This part (100,000 a year) holds 3,100 turns of 0.18 mm wire round the 14 x 18 mm centre leg of a 230 V magnet and carries its three wire terminals. From the magnet's axis and the yoke's front face, the outer legs begin at x = 17.5, the walls round the coil stand at y = ±19, and a shelf between heights of 20.7 and 23.2 mm is clamped by the housing. On it press two return springs (6.2 mm outside, 0.45 mm wire) at y = ±16.6, and three brass tags, 6.7 x 1.5 mm with 2 mm holes at (-16.5, ±18.3) and (16.5, 18.3); a bar joins the two at y = 18.3. Their outer pads lean 35° outward at x = ±31.5, 28.7 mm up, with M3 screws and 6.2 mm square washers for wires up to 2.5 mm², and the closing armature has 45° haunches that just reach the bore's mouth.

Hot copper inside and live screws outside call for a stiff, flame-retardant insulator, so the bobbin is moulded in glass-filled nylon.

The tube's wall is 1.2 mm at the yoke and thins slightly with the bore's draft. Between the 1.3 mm lower flange and the shelf lies a winding room 19.4 mm high. A build of 7.8 mm gives 151 mm² for 79 mm² of copper, a fill of 52%, which machine winding can reach.

The shelf is also the upper flange. Slots 1.4 mm wide let the leads out without crossing the ends of the layers. Tapered posts, 5 mm at the root, centre the return springs.

Each tag presses onto a 2.1 mm peg on the shelf, and its outer end lies in a walled pocket. Ledges under the leaning pad take the screwdriver's push. The wire enters through an opening beside the screw, up a sill that slopes with the pad. The bore's mouth has a 1 mm chamfer for the armature.

The part in CadQuery (millimetres):

```python
"""Bobbin. The yoke's front face, from which the brief counts heights, lies at z = 18.3."""

import cadquery as cq
from math import cos, radians, sin, tan

DRAFT = 0.5
ENDS = (1, -1)
NOSE_Y = 13.3
GROOVE_Y = 20.4
ROOM_X, ROOM_Y, BAY_X = 17.3, 19, 7.5  # room for the coil
PLAY = 0.2
STACK = 18
LEG = 14
POLE_X = (17.5, 26)
YOKE = 7.5
CORE_Z = 10.8
ARMATURE_Z = 57.5
BORE_CHAMFER = 1
TUBE = (LEG + 2.8, STACK + 2.8)
FLANGE_T = 1.3
SPOOL_Z, SHELF_Z = CORE_Z + YOKE, (39, 41.5)
POCKET_X, POCKET_Y, POCKET_HALF, POCKET_Z = 38.7, 18.3, 3.5, (49.5, 51)
BAND_Z, ENTRY_Z = 47, (42.2, 46.2)
POCKETS = [(-1, -1), (-1, 1), (1, 1)]  # A1, and A2 at both ends
SMALL_T = 1.5
PEG_X = 16.5
PEG_D = 2
TAG_SEAT = (31.5, 47)
TAG_TILT = 35
TAG_PAD = (6.5, 5)
LEAD_Y, LEAD_SLOT, LEAD_X = 11.1, 1.4, (-8.5, -14.8)  # slots in the upper flange; start and finish of the winding
RETURN_Y = 16.6
NEAR_Y = -25.6
INNER_Y = (-22.9, 28.3)
BODY_X = 20.3
SMALL_WASHER = (6.2, 0.8, 2.75)
RETURN_SPRING = (0.45, 6.2, 9, 26, ARMATURE_Z - SHELF_Z[1])


def lean(height):
    return height * tan(radians(DRAFT))


def about(middle, half):
    return middle - half, middle + half


def times(sign, sizes):
    return tuple(sign * v for v in sizes)


def wedge(x, y, z, draft=1, along="Z"):
    """A drafted box. Its section holds at the first value of the axis 'along' (X or Z), and narrows toward the second (widens, where draft is -1)."""
    start, end = z if along == "Z" else x
    pull = 1 if end > start else -1
    if along == "Z":
        spans = (x, y)
        plane = cq.Plane((sum(x) / 2, sum(y) / 2, start), (1, 0, 0), (0, -pull, 0))
    else:
        spans = (y, z)
        plane = cq.Plane((start, sum(y) / 2, sum(z) / 2), (0, 1, 0), (0, 0, -pull))
    wide, high = (abs(b - a) for a, b in spans)
    length = abs(end - start)
    d = draft * lean(length)
    return cq.Workplane(plane).wedge(
        wide, length, high, d, d, wide - d, high - d, centered=(True, False, True)
    )


TAG_PLACE = cq.Location((TAG_SEAT[0], 0, TAG_SEAT[1]), (0, 1, 0), TAG_TILT)

low, top = SHELF_Z
tilt, way = radians(TAG_TILT), SMALL_WASHER[0] / 2 + 0.1

flange = (
    wedge(about(0, POLE_X[0] - 0.7), about(0, ROOM_Y - 0.5), (SPOOL_Z, SPOOL_Z + FLANGE_T))
    .edges("not(<Z or >Z)")
    .fillet(9)
)
tube = (
    cq.Workplane("XY", origin=(0, 0, SPOOL_Z))
    .rect(*TUBE)
    .extrude(low - SPOOL_Z)
    .edges("|Z")
    .fillet(1.5)
)
inner = NOSE_Y + 0.1
half = [
    (BAY_X, -GROOVE_Y),
    (BAY_X, INNER_Y[0] + 0.1),
    (BODY_X, INNER_Y[0] + 0.1),
    (BODY_X, -inner),
    (ROOM_X - 0.3, -inner),
    (ROOM_X - 0.3, inner),
    (BODY_X, inner),
    (BODY_X, INNER_Y[1] - 0.6),
]
shelf = (
    cq.Workplane("XY", origin=(0, 0, low))
    .polyline(half + [(-x, y) for x, y in reversed(half)])
    .close()
    .extrude(top - low)
)
bobbin = (
    flange.union(tube)
    .union(shelf)
    .cut(wedge(about(0, LEG / 2 + PLAY), about(0, STACK / 2 + PLAY), (SPOOL_Z, top), draft=-1))
)
bobbin = (
    bobbin.faces(">Z")
    .edges(cq.selectors.BoxSelector((-8, -1, low), (8, 1, top + 1)))
    .chamfer(BORE_CHAMFER)
)

for side in ENDS:  # tapered posts for the return springs; slots that keep the leads off the layers' ends
    y = side * RETURN_Y
    post = cq.Solid.makeCone(
        RETURN_SPRING[1] / 2 - RETURN_SPRING[0] - 0.15, 1.9, 7, cq.Vector(0, y, top), cq.Vector(0, 0, 1)
    )
    core = cq.Solid.makeCone(1, 1 - lean(6), 6, cq.Vector(0, y, top + 7), cq.Vector(0, 0, -1))
    slot = wedge((LEAD_X[0] + 1, -ROOM_X), about(side * LEAD_Y, LEAD_SLOT / 2), SHELF_Z, draft=-1)
    bobbin = bobbin.union(post).cut(core).cut(slot)

for s, side in POCKETS:
    y = side * POCKET_Y
    bobbin = (
        bobbin
        .union(wedge(times(s, (BODY_X - 1, POCKET_X)), about(y, POCKET_HALF + 1.3), SHELF_Z, draft=0))
        .union(wedge(times(s, (BODY_X + 0.4, POCKET_X)), about(y, POCKET_HALF + 1.3), (top, POCKET_Z[0])))
        .cut(wedge(times(s, (BODY_X, POCKET_X - 2.3)), about(y, POCKET_HALF), (top, POCKET_Z[0]), draft=-1))
    )
    band = wedge(
        times(s, (POCKET_X - 1.5, POCKET_X)),
        times(side, (POCKET_Y - 2.5, POCKET_Y + 8.5 if side > 0 else -NEAR_Y - 0.3)),
        (BAND_Z, POCKET_Z[1]),
    )
    recess = wedge(
        times(s, (POCKET_X + 1, POCKET_X - 1.1)),
        times(side, (POCKET_Y - POCKET_HALF, POCKET_Y + 6)),
        (low + 1.3, BAND_Z),
        along="X",
    )
    bobbin = bobbin.union(band).cut(recess)

    # the wire entry lies beside the screw, and its sill slopes up to the pad
    pad = cq.Plane(cq.Location((0, y, 0), (0, 0, 1), 90 - 90 * s) * TAG_PLACE)
    entry = (
        wedge(
            times(s, (POCKET_X - 0.5, POCKET_X - 2.5)),
            (y + side * 0.1, y + side * (POCKET_HALF - 0.1)),
            ENTRY_Z,
            along="X",
        )
        .edges("not(<X or >X)")
        .fillet(1.5)
        .intersect(cq.Workplane(pad).box(10, 2 * POCKET_HALF, 10, centered=(False, True, False)))
    )
    # way for the screw and its washer
    screw_way = cq.Workplane(pad).box(way, 2 * way, 10, centered=(False, True, False))
    bobbin = bobbin.cut(entry).cut(screw_way)

    # ledges under the leaning pad, and the peg that holds the strip
    under = [
        (
            s * (TAG_SEAT[0] - SMALL_T * sin(tilt) + d * cos(tilt)),
            TAG_SEAT[1] - SMALL_T * cos(tilt) - d * sin(tilt),
        )
        for d in (-3, TAG_PAD[1])
    ]
    for edge in ENDS:
        ledge = (
            cq.Workplane("XZ", origin=(0, y + edge * 2.45, 0))
            .polyline([*under, (under[1][0] + s * 0.1, top), (under[0][0] - s * 0.1, top)])
            .close()
            .extrude(-edge * (POCKET_HALF + 0.5 - 2.45))
        )
        bobbin = bobbin.union(ledge)
    peg = (
        cq.Workplane("XY", origin=(s * PEG_X, y, top))
        .circle(PEG_D / 2 + 0.05)
        .extrude(SMALL_T + 0.8)
    )
    bobbin = bobbin.union(peg)

result = bobbin
```
